The open frame of a pipe crawler needs a removable cover that sheds water and debris and carries up to 5 kg of sensors on top. Taking the lance's axis as datum, the cover rests on two lifting blocks whose tops are 89 mm up, and on rails to each side that slope down at 35°, their faces 97 mm from the axis. Side rails, square to the slopes, have outer faces 72 mm from the axis. The rails run from 3 mm before the front plate's face to 448 mm behind it. M10 lifting eyes screw into the blocks on the centre line, 215 and 425 mm behind that face. At the front, hand knobs press the cover on the sloping rails, in jaws with 3 mm of room above the rail. It goes on from behind; 12 a year.

The jaws leave 3 mm, so I use 2 mm sheet. It is 5052-H32, which bends without cracking and stands up to wet pipes. A laser cuts the blank and the brake makes four bends.

The section follows the frame: a flat top on the lifting blocks, two slopes on the rails, and a short skirt each side that stands 1 mm off the side rails. It is 451 mm long, flush with the rails at both ends.

Two 11 mm holes take the lifting eyes, which hold the hood down on the blocks; the lifting load goes straight into the blocks. With the knobs at the front, no other fixing is needed. For 5 kg midway between the eyes, the 85 mm top alone, without help from the folds, sees 49 N × 210 / 4 = 2.6 N·m and 46 MPa. The skirt's corners are rounded to 5 mm for the hands that lift it.

The model, in OpenSCAD:

```openscad
// Hood.

$fn = 96;
eps = 0.1;

CLEAR_10 = 11;
SHEET_T = 2;
SLOPE = 35;  // of the shoulders; the flanks and the tracks' axles stand square to them

PLATE_T = 10;
PLATE_TOP = 84;
SHOULDER = 92;  // the plate's slanted faces, from the axis
FLANK = 67;
MIDDLE_Y = 225;  // bulkheads' front faces
REAR_Y = 435;
RAIL_T = 5;
OVERHANG = 3;
RAIL_END = REAR_Y + PLATE_T + OVERHANG;
HOOD_EDGE = FLANK + RAIL_T + 1;
HOOD_SKIRT = 84;
HOOD_CORNER = 5;
EYE_BLOCK = [40, 20, 30];
EYE_Y = [for (y = [MIDDLE_Y, REAR_Y]) y - EYE_BLOCK[1] / 2];  // the front eye stands within 10 of the centre of mass

// x and height of a point that lies out along a shoulder and up square to it.
function slant(side, out, up) =
    [side * (out * cos(SLOPE) + up * sin(SLOPE)), up * cos(SLOPE) - out * sin(SLOPE)];

function mirrored(half) =
    concat(half, [for (i = [len(half) - 1 : -1 : 0]) [-half[i][0], half[i][1]]]);

// The right half of the hood's section, along the middle of the sheet.
// The flank runs on below the skirt, where the section is trimmed.
lift = RAIL_T + SHEET_T / 2;
ridge = [(SHOULDER + lift - (PLATE_TOP + lift) * cos(SLOPE)) / sin(SLOPE), PLATE_TOP + lift];
hood_line = [
    slant(1, HOOD_EDGE + SHEET_T / 2, HOOD_SKIRT - 20),
    slant(1, HOOD_EDGE + SHEET_T / 2, SHOULDER + lift),
    ridge
];

// The section of the sheet, bent at a radius of one thickness.
module section() {
    trim = slant(1, HOOD_EDGE + 10, HOOD_SKIRT);
    difference() {
        offset(r = 2 * SHEET_T) offset(delta = -1.5 * SHEET_T) polygon(mirrored(hood_line));
        offset(r = SHEET_T) offset(delta = -1.5 * SHEET_T) polygon(mirrored(hood_line));
        // everything below the skirts' edges
        polygon(mirrored([[trim[0], 0], trim, slant(1, HOOD_EDGE - 10, HOOD_SKIRT)]));
    }
}

// What rounding takes off a corner at the origin.
module corner(r) {
    difference() {
        translate([-1, -1]) square(r + 1);
        translate([r, r]) circle(r);
    }
}

// Rounds both ends of the right skirt.
module skirt_corners() {
    rotate([0, SLOPE, 0])
        translate([HOOD_EDGE - 1, 0, HOOD_SKIRT])
            rotate([90, 0, 90])
                linear_extrude(SHEET_T + 2) {
                    translate([-OVERHANG, 0]) corner(HOOD_CORNER);
                    translate([RAIL_END, 0]) mirror([1, 0]) corner(HOOD_CORNER);
                }
}

module hood() {
    difference() {
        translate([0, RAIL_END, 0])
            rotate([90, 0, 0])
                linear_extrude(RAIL_END + OVERHANG) section();
        skirt_corners();
        mirror([1, 0, 0]) skirt_corners();
        for (y = EYE_Y)
            translate([0, y, PLATE_TOP + RAIL_T - eps])
                cylinder(d = CLEAR_10, h = SHEET_T + 2 * eps);
    }
}

hood();
```
